- Keeps grease inside the last joint of a robot's wrist.
- It lies between the joint's milled face and the skirt of a clamping ring. Datum: the joint's axis.
- Skirt: 90.2 mm inside, 100 mm outside, with edges chamfered 0.4 and 0.5 mm. Screwed down, the ring stops on metal and leaves a gap of 0.8 mm over the face.
- Inside the skirt sits a reducer flange, 90 mm in diameter.
- A 19 mm hole for a pinion opens in the face, 38.4 mm from the axis. Grease can reach the skirt there.
- Nothing moves against it. Mineral grease; warm from the gears.
- 200 a year, plus spares for each opening of the joint.

The pinion's hole reaches 38.4 + 9.5 = 47.9 mm from the axis, past the reducer's flange at 45 mm, so grease would leak out under the ring. A flat ring of rubber closes that way. An O-ring would need a groove, and between the hole and the skirt's chamfer only 1.6 mm of land is left.

The sheet is 1 mm thick. In the 0.8 mm gap it is squeezed by 20%, and since the ring stops on metal, tightening cannot crush it further.

The inside is 90.1 mm, so the gasket slips over the flange and is centred by it. The outside is 99.6 mm, just short of the ring's edge, so that little rubber shows.

NBR stands up to mineral grease. Cutting it from sheet by laser needs no die, which suits a few hundred a year.

CAD program (CadQuery, mm):

```python
"""Wrist gasket. Under the J6 ring's skirt, where the pinion's way reaches past the reducer's flange"""

import cadquery as cq

WAVE_20 = dict(od=90, flange=6, pcd=82, count=8, m=3, body=74, depth=5, face=14, output=66, out_pcd=52, bore=28, hub=42, end=7, in_pcd=35, in_count=4)
J6_RING_D = 100
GASKET = 1
bore = WAVE_20["od"] + 0.1
od = J6_RING_D - 0.4
thick = GASKET

washer = cq.Workplane("XY").circle(od / 2).circle(bore / 2).extrude(thick)

result = washer
```
